- Latch shaft of a circuit breaker: it blocks the closing pawl until a light command turns it 25° anticlockwise.
- Datum: its axis, midway between two frame plates. Sizes in mm, plus to the right; angles at rest, anticlockwise from the rear, seen from the right.
- Plates: inner faces at ±28, 4 thick, bores 6.
- Pawl: from +23.5 to +27.5. Its lower corner, 4 in front of the axis and 0.7 above it, pushes rearward. Once released it moves 3 rearward.
- Pawl force: about 140 N, from an estimated 200 N on its hook x 21/30 of lever.
- A paddle of bore 8.2 turns freely on the shaft from +8.5 to +19.5, and must not wander right.
- Pins to carry: 2 diameter at +6.3, 245°; 2 at -25.2, 85°; 3 at -7, 168°.
- 12,500 closings, indoors; 4,000 a year.

A small turn has to free a loaded pawl, so the shaft is round where it holds and cut to half where it lets go.

- The body is 7.94 mm in diameter. The cut runs from +21.8 to +27.8 mm, and its flat lies through the axis, facing 65° at rest. The pawl's corner meets the round at 170°, 15° inside the edge. After 25° the flat lies level, 0.7 mm under the pawl.
- The pawl's force points at the axis, so the command only has to overcome friction and the return spring.
- Bending in the half section is at most 130 N x 4.5 mm / 11.9 mm³ = 49 MPa.
- The journals are 5.94 mm in diameter, and the shoulders leave 0.2 mm at each plate.
- A clip groove at +19.6 mm keeps the paddle from moving right. Three cross holes take the pins.

The pawl's corner rubs on a line, so the shaft is turned from 16MnCr5, notched and drilled, then case-hardened and ground.

The model, in OpenSCAD:

```openscad
// Closing half-moon.

$fn = 96;
eps = 0.001;

run = 0.06;
slip = 0.2;  // play of moulded and cut fits
drive_thickness = 4;
closing_pawl_y = 25.5;
frame_y = 28;
frame_thickness = 4;
frame_outer = frame_y + frame_thickness;
pin_d = 8;
rivet_d = 6;
clip_groove = [6, 0.75];
anchor_d = 2;
anchor_reach = 2.8;
plate_hooks_y = frame_y - anchor_reach;
pawls_at = [-56, 157];
moon_z = 187;
moon_turn = 25;
notch_width = 6;
paddle_pin_d = 2;
close_moon_at = [pawls_at[0], moon_z];
paddle_width = 11;
paddle_y = 14;
moon_anchor_angle = 85;
coupler_spacer_at = [-82, 198];
coupler_y = paddle_width / 2 - paddle_y + slip + drive_thickness / 2;
paddle_clip_y = -paddle_y - (paddle_width + slip) / 2;
catch_angle = 245;
rest_pin = [3, 30];
rest_pin_y = 7;
rest_pin_angle = heading(close_moon_at, coupler_spacer_at)
    + asin((pin_d - run + rest_pin[0]) / 2 / norm(coupler_spacer_at - close_moon_at));

function heading(a, b) = atan2(b[1] - a[1], b[0] - a[0]);

// The height at which step k begins.
function level(steps, k, start) = k == 0 ? start : level(steps, k - 1, start) + steps[k - 1][1];

// A turned piece: steps [diameter, length] up the z axis. Its ends are broken.
module stepped(steps, start = 0, edge = 0.3) {
    last = len(steps) - 1;
    top = level(steps, last + 1, start);
    rotate_extrude()
        polygon([
            [0, start],
            [steps[0][0] / 2 - edge, start],
            [steps[0][0] / 2, start + edge],
            for (k = [0:last]) each [
                if (k > 0) [steps[k][0] / 2, level(steps, k, start)],
                if (k < last) [steps[k][0] / 2, level(steps, k + 1, start)]
            ],
            [steps[last][0] / 2, top - edge],
            [steps[last][0] / 2 - edge, top],
            [0, top]
        ]);
}

// A hole across a shaft along z.
module cross_hole(d, angle, z) {
    translate([0, 0, z])
        rotate([0, 90, angle])
            cylinder(d = d, h = 2 * pin_d, center = true);
}

// A shaft cut to half where the pawl passes, and cross-drilled for its pins.
// z points to the right side, and the notch opens to -x.
module half_moon(steps, start, notch_y, solid_side, pins) {
    difference() {
        stepped(steps, start);
        // the notch runs out at the shoulder
        translate([-pin_d, -pin_d, -notch_y - notch_width / 2])
            cube([pin_d, 2 * pin_d, notch_width + eps]);
        for (pin = pins)
            cross_hole(pin[0], pin[1] - solid_side, -pin[2]);
    }
}

end = [rivet_d - run, frame_thickness + slip];
half = frame_y - slip;
steps = [
    end,
    [pin_d - run, half - paddle_clip_y],
    clip_groove,
    [pin_d - run, half + paddle_clip_y - clip_groove[1]],
    end
];

half_moon(
    steps,
    start = -frame_outer,
    notch_y = 0.7 - closing_pawl_y,
    solid_side = 270 - moon_turn,
    pins = [
        [paddle_pin_d, catch_angle, coupler_y],
        [anchor_d, moon_anchor_angle, plate_hooks_y],
        [rest_pin[0], rest_pin_angle, rest_pin_y]
    ]
);
```
